- Brings a drive's activity light from the rear of a tray to its front.
- Datum: x rearwards, y from the tray's mid-thickness, z from its mid-width.
- Source: a light guide ending at x = 121, y = 0.1, z = -36.6.
- Rail: from x = 11.6 to 120 a channel on that line, at least 1.9 wide, with 1.6 free in height. The pipe goes in from the front.
- A tab above the channel has its front face at x = 11.6 and its lower edge at z = -35.1.
- Front: a window 3.2 x 2.4 at y = -2.3, z = -34.3, in a wall from x = -4 to -2.8 that is fitted from the front afterwards.
- A second pipe runs 2.8 mm beside it; the lights must not mix.
- No load but handling. 5 to 45 °C.
- 300,000 a year.

Clear polycarbonate, moulded in a polished tool, carries the light over 124 mm. The tail is 1.7 x 1.4 mm, which leaves 0.2 mm of play in the channel's width and height. Its last 1.5 mm tapers by 0.2 a side, to find its way along the rail.

At the front the pipe grows to a lens of 3 x 2.2 mm, flush with the wall. Between the two it shifts 2.4 mm sideways and 2.3 mm in height over about 10 mm. Those slopes stay under 18°, and 5 mm radii ease the sideways bends, so most of the light stays inside.

Two lugs hold it lengthwise. One stands behind the window's wall; the other stops 0.3 mm in front of the tab. No glue or clip is needed. The rear lug is also the place for the gate, away from both end faces.

The model, in CadQuery:

```python
"""Activity light pipe."""

import cadquery as cq

RAIL_Z = 35.1
RAIL_END = 120
RAIL_H = 3
CHANNEL_Y = (0.1, 2.9)
TAB_X = 11.6
BOW_RISE = 1.2
BEZEL_Y = 7
WALL = 1.2
BACK = 11.5
FLOOR = BACK - WALL
CHIN_X = -4
LENS_Y, LENS_Z, LENS_W, LENS_H = 2.3, -34.3, 3, 2.2
PIPE_W, PIPE_H = 1.7, 1.4  # the pipes end with the rail, where the bay's own light guides meet them
PIPE_TIP, PIPE_LEAD = RAIL_END - 1.5, 0.2
LIFT = RAIL_Z + RAIL_H + BOW_RISE


def pipe_side():
    """A light pipe from the side: its underside from lens to tail, and its top with the two lugs that stop it on tab and bezel."""
    low, lens, wall, lug = -RAIL_Z - (RAIL_H + PIPE_H) / 2, LENS_Z + LENS_H / 2, CHIN_X + WALL, TAB_X - 0.3
    under = [(CHIN_X, lens - LENS_H), (1, lens - LENS_H), (lug - WALL, low), (PIPE_TIP, low), (RAIL_END, low + PIPE_LEAD)]
    top = [(RAIL_END, low + PIPE_H - PIPE_LEAD), (PIPE_TIP, low + PIPE_H), (lug, low + PIPE_H), (lug, 0.5 - RAIL_Z), (lug - WALL, 0.5 - RAIL_Z),
           (lug - WALL, low + PIPE_H + 0.1), (1, lens), (wall + WALL, lens), (wall + WALL, lens + 0.7), (wall, lens + 0.7), (wall, lens), (CHIN_X, lens)]
    return under, top


which = 0

lens, tail = (-LENS_Y, LENS_Y)[which], CHANNEL_Y[which]
stations = ((CHIN_X, lens, LENS_W), (0, lens, LENS_W), (FLOOR - 0.5, tail, PIPE_W), (PIPE_TIP, tail, PIPE_W), (RAIL_END, tail, PIPE_W - 2 * PIPE_LEAD))
under, top = pipe_side()

plan = (
    cq.Workplane("XY")
    .polyline([(x, y - w / 2) for x, y, w in stations] + [(x, y + w / 2) for x, y, w in stations[::-1]])
    .close()
    .extrude(-LIFT)
    .edges("|Z")
    .edges(cq.selectors.BoxSelector((-1, -BEZEL_Y, -LIFT), (BACK, BEZEL_Y, 0)))
    .fillet(5)
)
pipe = cq.Workplane("XZ").polyline(under + top).close().extrude(BEZEL_Y, both=True).intersect(plan)

result = pipe
```
